A remote-controlled vehicle looks the same from both ends, and its operator must see at once which end he is facing. Each end gets two signs, each with a letter 150 mm high and up to 200 mm wide.

The sign sits on a flat, painted steel cover, 385 mm wide and 415 mm high. Four screw heads of 14 mm stand on the cover at ±175.5 mm across and ±183.5 mm up and down from its centre. They must stay free for a key. The sign's centre is 76 mm above the cover's.

It lives outdoors in rain and coastal air, gets washed, and carries no load. The cover comes off for service with the sign on it. We use 48 a year.

Nothing loads this sign, so weather and legibility decide. Aluminium 5052-H32 stands coastal air and takes white paint as a ground for the letter. At 1 mm it lies flat on the cover, which backs it everywhere, so it can be glued and needs no holes.

The size is 325 x 225 mm. Between the screw heads there are 2 x (175.5 - 7) = 337 mm, so 6 mm stays free on each side for the key. A letter 150 mm high keeps 37 mm of white above and below it. The top edge lies 188.5 mm above the cover's centre, 19 mm under the cover's own edge.

The blank is laser-cut. Corners of 3 mm radius take off the sharp points, which would otherwise catch a cloth and start to lift.

CAD program (build123d, mm):

```python
"""End sign."""

import math
from build123d import *

END_SIGN = (325, 225)
SIGN_T = 1


def moved(points, by):
    return [(p[0] + by[0], p[1] + by[1], *p[2:]) for p in points]


def outline(points):
    """A face in XY through corners (x, y) or (x, y, radius)."""
    ends = []
    for before, here, after in zip(points[-1:] + points[:-1], points, points[1:] + points[:1]):
        p = Vector(*here[:2])
        if len(here) < 3:
            ends.append((p, None, p))
            continue
        a, b = (Vector(*before[:2]) - p).normalized(), (Vector(*after[:2]) - p).normalized()
        half, r = math.radians(a.get_angle(b)) / 2, here[2]
        ends.append((p + a * (r / math.tan(half)), p + (a + b).normalized() * (r / math.sin(half) - r), p + b * (r / math.tan(half))))
    edges = []
    for (start, middle, end), (following, _, _) in zip(ends, ends[1:] + ends[:1]):
        if middle is not None:
            edges.append(Edge.make_three_point_arc(start, middle, end))
        if (following - end).length > 1e-6:
            edges.append(Edge.make_line(end, following))
    return facing_up(edges)


def facing_up(edges):
    face = Face(Wire(edges))
    return face if face.normal_at().Z > 0 else -face


def rounded(w, h, r, at=(0, 0)):
    return outline(moved([(-w / 2, -h / 2, r), (w / 2, -h / 2, r), (w / 2, h / 2, r), (-w / 2, h / 2, r)], at))


with BuildPart() as p:
    extrude(rounded(*END_SIGN, 3), SIGN_T)

result = p.part
```
